Wires cross a robot's wrist joint through this tube, which turns slowly with the output while the hollow motor shaft spins round it at 3,000 rpm. From the output face (z = 0), a flange with a Ø14 bore grips it from z = -7 to 4 by set screws at -4.5, with a 14 × 1.5 O-ring at 0 to 2 in a groove of Ø16.3. A PTFE lip, Ø13.6 when free and turning with the shaft, rubs on Ø14 at 33.2 to 34.7. The shaft's Ø15 bore runs on to 87.3. A bonded encoder ring, bore 14, sits at 88 to 89.5, and a 15 × 21 × 4 bearing, slid on from the far end, at 90.5 to 94.5. A fixed bushing with a Ø12 mouth begins at 95.8. Grease must stay on the gear's side, and the wires need screening from the motor. Make 4,500 a year.

The rubbing lip settles the material. At 3,000 rpm it slides at π × 0.014 × 50 = 2.2 m/s, so the track must be hard and smooth. Stainless 420 is hardened to 50 HRC, and the track is then plunge ground to Ra 0.3, without a lead that would pump grease. Steel also screens the wires.

The tube is turned from thick tube. Its Ø12 bore matches the bushing, and its Ø13.96 outside leaves a wall of 0.98 mm and a gap of 0.52 mm to the spinning shaft.

A Ø16.6 collar, 1 mm wide, parts encoder ring and bearing and gives each a shoulder. Beyond it a Ø14.99 journal lets the bearing slide on. The tube ends at 95.3, 0.5 mm short of the bushing.

The flange end tapers by 0.5 mm on diameter over 1 mm, to Ø13.46, so that it enters the Ø13.6 lip without cutting it. For the O-ring the taper alone falls short: the groove holds the ring in to 16.3 - 2 × 1.5 = Ø13.3, so a sharp edge on the taper would meet the cord 0.08 mm deep and could nick it. That edge therefore has a polished radius of 0.2 mm, which begins at about Ø13.15, so the cord rides up on the rounding. The bore is chamfered at both ends for the wires.

CAD program (FreeCAD, mm):

```python
"""Wrist cable tube."""

import math

import FreeCAD as App
import Part
from FreeCAD import Vector

SLIP = 0.04
LEAD = 0.5
GRIP = 0.01  # the journal is smaller than its bearing's bore by this much, so that the bearing slides on

# Output flange and cable tube
flange = 5
pilot = (68, 2)  # diameter, depth
tube_size = (12, 14)  # bore, outside
# Crossed roller bearing
cross = (16, 70, 16.5)  # bore, outside, width
# Strain wave gear
cup = (50, 14)  # diameter, length
# Motor, brake, encoders and board
stator = (30, 50, 14, 3)  # bore, outside, stack, end turns
front = ("6705", 25, 32, 4)
rear_plate = 5.5
steady = ("6702", 15, 21, 4)  # carries the cable tube beside its encoder ring
lip_seal = (32, 4)
brake = (50, 11)

NOSE, SPIGOT, RUNNING = 1, 1.5, 0.5  # pilot depths, and the gap to what turns
SEAL_LEAD = (0.5, 1)
LEAD_RADIUS = 0.2  # polished, on the edge where the taper begins: it meets the O-ring's cord
SHOULDER = 0.8
WAVE_WASHER_FITTED = 1
PCB = 1.6
RING_HEIGHT = 5
AIR_GAP = 0.5
READ_HEAD = 0.7
SHIM = 0.5  # under the motor's ring; chosen for each drive from 0 to 1 in steps of 0.1, to give the air gap
DECK = 3
TUBE_BOSS = 5

# The heights that follow from stacking the joint's parts
cross_z = flange - NOSE
gear_z = cross_z + cross[2]
motor_z = gear_z + cup[1]
seal_z = motor_z + SPIGOT + 0.2
front_z = seal_z + lip_seal[1] + SHOULDER + WAVE_WASHER_FITTED
floor_z = front_z + front[3]
stack_z = floor_z + RUNNING + stator[3]
rear_z = stack_z + stator[2] + stator[3] + RUNNING
brake_z = rear_z + rear_plate
shim_z = brake_z + brake[1] + RUNNING
ring_z = shim_z + SHIM
reader_z = ring_z + RING_HEIGHT + AIR_GAP + READ_HEAD
deck_z = reader_z + PCB + DECK
steady_z = deck_z - SHOULDER - steady[3]
tube_z = -pilot[1] - TUBE_BOSS


def half_section(*corners):
    """Points (radius, z) of a turned piece from corners (diameter, z) or (diameter, z, chamfer)."""
    points = []
    for k, (d, z, *edge) in enumerate(corners):
        if not edge:
            points.append((d / 2, z))
            continue
        for other in (corners[k - 1], corners[(k + 1) % len(corners)]):
            share = edge[0] / math.hypot((other[0] - d) / 2, other[1] - z)
            points.append((d / 2 + share * (other[0] - d) / 2, z + share * (other[1] - z)))
    return points


def turn(points):
    """Revolves a half section about the z axis."""
    corners = [Vector(r, 0, z) for r, z in points]
    half = Part.Face(Part.makePolygon(corners + corners[:1]))
    return half.revolve(Vector(0, 0, 0), Vector(0, 0, 1), 360)


def cable_tube_section():
    """Turns with the output and shields the wires from the motor shaft. Its collar parts the encoder ring from the bearing.
    It is hardened to 50 HRC with stock on it; the tube seal's track is then plunge ground, free of lead, to Ra 0.3."""
    bore, track, journal = tube_size[0], tube_size[1] - SLIP, steady[1] - GRIP
    collar, ring_top, (less, length) = steady[1] + 1.6, ring_z + RING_HEIGHT, SEAL_LEAD
    return half_section((bore, tube_z, LEAD), (track - less, tube_z), (track, tube_z + length),
                        (track, ring_top), (collar, ring_top), (collar, steady_z), (journal, steady_z),
                        (journal, deck_z, 0.3), (bore, deck_z, 0.8))


tube = turn(cable_tube_section())
end_circles = [e for e in tube.Edges
               if isinstance(e.Curve, Part.Circle) and abs(e.Curve.Center.z - tube_z) < 1e-4]
tube = tube.makeFillet(LEAD_RADIUS, [max(end_circles, key=lambda e: e.Curve.Radius)])

result = tube
Part.show(result)
```
